An extruded gripper bar, 116 x 48 mm with its top corners rounded to 14 mm, is closed at each end by a flat plate, and this part seals the joint. From the middle of the bar's underside, two bores of 18 mm lie at (±18, 30), with lands 3 mm wide round them; one mouth is widened to 20 mm. The rest of the inside is a vacuum chamber at 0.5 bar below the room. One bore holds air at 6 bar, which must not leak into the chamber. A cartridge 17.6 mm across, with an O-ring that stands out to 18.8 mm, goes in through one bore after the seal is in place. Four M4 screws at (±51, 32) and (±52, 6) clamp the plate. The air is dry but may carry oil. With four per machine, 1,200 are made a year.

Two pressures and a vacuum meet at one flat face, so a single full-face gasket is simpler than separate rings: it seals the outer edge and both bores at once. It has the bar's own outline.

NBR suits air that carries oil. The sheet is 2 mm thick and is squeezed to 1.6 mm, a fifth, which takes up the saw marks on the bar's end. A flat sheet needs no mould; it is cut by laser.

There are only six holes. The four for screws are 4.5 mm. The two at the bores are 18 mm, the same as the bores, so the 17.6 mm cartridge passes and the whole 3 mm land still seals. The cartridge's O-ring is 0.4 mm a side larger than the hole, as it is than the bore that it seals in: it must be greased, and is then squeezed no more by the gasket than by the bore. At the widened mouth 2 mm of land is left. The chamber has no opening: the sheet runs across it, backed by the plate. The pattern is the same left and right, so one gasket serves both ends.

CAD program (build123d, mm):

```python
"""End gasket."""

import math
from functools import cache
from types import SimpleNamespace as Sizes
from build123d import *

CLEARANCE = {2: 2.4, 3: 3.4, 4: 4.5, 5: 5.5, 6: 6.6, 8: 9, 10: 11, 12: 13.5}
DRILL_POINT = 118
GASKET = 2
BAR = Sizes(w=116, h=48, length=280, x=88, shoulder=14, floor=6, wall=3.5, bore=9, bore_x=18, bore_z=30, slot_x=36, slot=(6.4, 2.5, 11, 11), nut=6.5,
            screws=[(51, 32), (52, 6)], screw=4, thread=12, port_y=126, port=8)
Z = Vector(0, 0, 1)


def chamfered(points):
    """A polygon whose corners (a, b, c) are broken by c."""
    out = []
    for before, point, after in zip([points[-1], *points], points, [*points[1:], points[0]]):
        corner = Vector(*point[:2])
        if len(point) == 2:
            out.append(point)
        else:
            out += [tuple(corner + (Vector(*other[:2]) - corner).normalized() * point[2])[:2] for other in (before, after)]
    return out


def outline(points, plane=Plane.XY):
    """A polygon whose corners (a, b, r) are rounded by r."""
    with BuildSketch(plane) as sketch:
        with BuildLine():
            Polyline(*[p[:2] for p in points], close=True)
        make_face()
        for a, b, radius in (p for p in points if len(p) == 3):
            fillet(sketch.vertices().sort_by_distance((a, b, 0))[0], radius)
    return sketch.sketch


def turned(points, mode=Mode.ADD):
    """Revolves a half section (radius, z) about z."""
    return revolve(outline(chamfered(points), Plane.XZ), Axis.Z, mode=mode)


@cache
def drill_shape(steps):
    with BuildPart() as shape:
        turned(list(steps))
    return shape.part


def holes(places, d, depth, head=None, sunk=None, blind=False):
    """Drilled holes down the z of each place; head: (diameter, depth) of a counterbore; sunk: diameter of a 90 degree countersink."""
    r, top = d / 2, 0.5
    mouth = [(head[0] / 2, top), (head[0] / 2, -head[1]), (r, -head[1])] if head else [(sunk / 2 + top, top), (r, r - sunk / 2)] if sunk else [(r, top)]
    tip = r / math.tan(math.radians(DRILL_POINT / 2)) * blind
    with Locations(*places):
        add(drill_shape(((0, top), *mouth, (r, -depth), (0, -depth - tip))), mode=Mode.SUBTRACT)


def mirrored(points):
    return [(side * a, *rest) for side in (1, -1) for a, *rest in points]


def bar_outline():
    half = BAR.w / 2
    return outline([(-half, 0, 1), (half, 0, 1), (half, BAR.h, BAR.shoulder), (-half, BAR.h, BAR.shoulder)])


def end_screws(z):
    return [Pos(x, y, z) for x, y in mirrored(BAR.screws)]


def end_ports(z):
    return [Pos(x, y, z) for x, y in mirrored([(BAR.bore_x, BAR.bore_z)])]


with BuildPart() as gasket:
    extrude(bar_outline(), GASKET, dir=Z)
    holes(end_screws(GASKET), CLEARANCE[BAR.screw], GASKET)
    holes(end_ports(GASKET), 2 * BAR.bore, GASKET)

result = gasket.part
```
